Design the cutter of a commercial immersion blender, which must cut soft-cooked food and drive it outward through the arches of a bell. Taking its centre and its top face as datum, it sits under a 16 mm shoulder on a 10.2 mm spigot with two flats 7.7 mm apart, held from below by a 12.6 mm head; the bell's wall is 52 mm from the axis and the pot's floor 40 mm below. It turns clockwise seen from above at 10,000 rpm, 12,000 at most, in hot, salty and acid food; the motor gives 0.45 Nm, of which water alone should take no more than about 0.3 Nm. Each tool has one, so 4,000 a year plus spares.

It must keep an edge in hot, salty food, so I take 420 stainless, 1.5 mm thick: laser cut, bent, hardened, and only then ground along its edges.

Three wings balance each other. Each is 13 mm wide and reaches 31 mm from the axis at its leading corner. The leading edge has a 20° bevel on its upper side. Behind it a 6 mm flap turns up by 15° to lift the food. The flaps sweep 65 mm, which leaves 20 mm to the bell. Size and flap angle are set by the torque: I estimate 0.3 Nm in water, to be measured on first samples.

The flaps bend round a 3 mm inner radius, two thicknesses, so they do not crack. The wing roots have 1.5 mm fillets.

At 12,000 rpm a wing of about 3.5 g, centred 21 mm out, pulls with about 116 N. Over the 8.5 x 1.5 mm root that is 9 MPa. The centre hole has the spigot's two flats, which carry the torque.

CAD program (CadQuery, mm):

```python
"""Blade. Three wings, each with a bevelled leading edge and a trailing flap that lifts the food.

The origin is at the centre of the underside; the top face, the brief's datum, is at z = 1.5.
"""

import math
import cadquery as cq

BLADE_T = 1.5
BLADE_HUB = 9
BLADE_TIP = 30
BLADE_LEAD = 8
BLADE_TRAIL = 5
BLADE_NECK = 3.5
EDGE_FROM, FLAP_FROM, FLAP_WIDE, FLAP_ANGLE, FLAP_R, BEVEL = 15, 19, 6, 15, 3, 20
RIVET_D = 10.2
RIVET_FLATS = 7.7


def tan(degrees):
    return math.tan(math.radians(degrees))


def two_flats(play):
    """A round with two flats, smaller by that play; with none it is the blade's centre hole."""
    flats = cq.Workplane("XY").rect(2 * RIVET_D, RIVET_FLATS - play).extrude(BLADE_T)
    return cq.Workplane("XY").circle((RIVET_D - play) / 2).extrude(BLADE_T).intersect(flats)


def blade_flat():
    """The blade without its flaps and bevels."""
    wing = (
        cq.Workplane("XY")
        .polyline([
            (0, -BLADE_NECK),
            (EDGE_FROM - 4, -BLADE_NECK),
            (EDGE_FROM, -BLADE_LEAD),
            (BLADE_TIP, -BLADE_LEAD),
            (BLADE_TIP, BLADE_TRAIL),
            (0, BLADE_TRAIL),
        ])
        .close()
        .extrude(BLADE_T)
    )
    flat = cq.Workplane("XY").circle(BLADE_HUB).extrude(BLADE_T)
    for angle in (0, 120, 240):
        flat = flat.union(wing.rotate((0, 0, 0), (0, 0, 1), angle))
    return (
        flat.edges("|Z")
        .filter(lambda e: math.hypot(e.Center().x, e.Center().y) < EDGE_FROM - 2)
        .fillet(1.5)
        .cut(two_flats(0))
    )


def flap_point(radius, degrees, along=0):
    """A point (y, z) on the flap's bend, or that far along the straight part after it."""
    a = math.radians(degrees)
    return (
        BLADE_TRAIL + radius * math.sin(a) + along * math.cos(a),
        BLADE_T + FLAP_R - radius * math.cos(a) + along * math.sin(a),
    )


flap = (
    cq.Workplane("YZ", origin=(FLAP_FROM, 0, 0))
    .moveTo(BLADE_TRAIL, 0)
    .threePointArc(flap_point(FLAP_R + BLADE_T, FLAP_ANGLE / 2), flap_point(FLAP_R + BLADE_T, FLAP_ANGLE))
    .lineTo(*flap_point(FLAP_R + BLADE_T, FLAP_ANGLE, FLAP_WIDE))
    .lineTo(*flap_point(FLAP_R, FLAP_ANGLE, FLAP_WIDE))
    .lineTo(*flap_point(FLAP_R, FLAP_ANGLE))
    .threePointArc(flap_point(FLAP_R, FLAP_ANGLE / 2), (BLADE_TRAIL, BLADE_T))
    .close()
    .extrude(BLADE_TIP - FLAP_FROM)
)

bevel = (
    cq.Workplane("YZ", origin=(BLADE_HUB, 0, 0))
    .polyline([(-BLADE_LEAD, 0), (2 / tan(BEVEL) - BLADE_LEAD, 2), (-BLADE_LEAD, 2)])
    .close()
    .extrude(BLADE_TIP)
)

blade = blade_flat()
for angle in (0, 120, 240):
    blade = blade.union(flap.rotate((0, 0, 0), (0, 0, 1), angle))
    blade = blade.cut(bevel.rotate((0, 0, 0), (0, 0, 1), angle))

result = blade
```
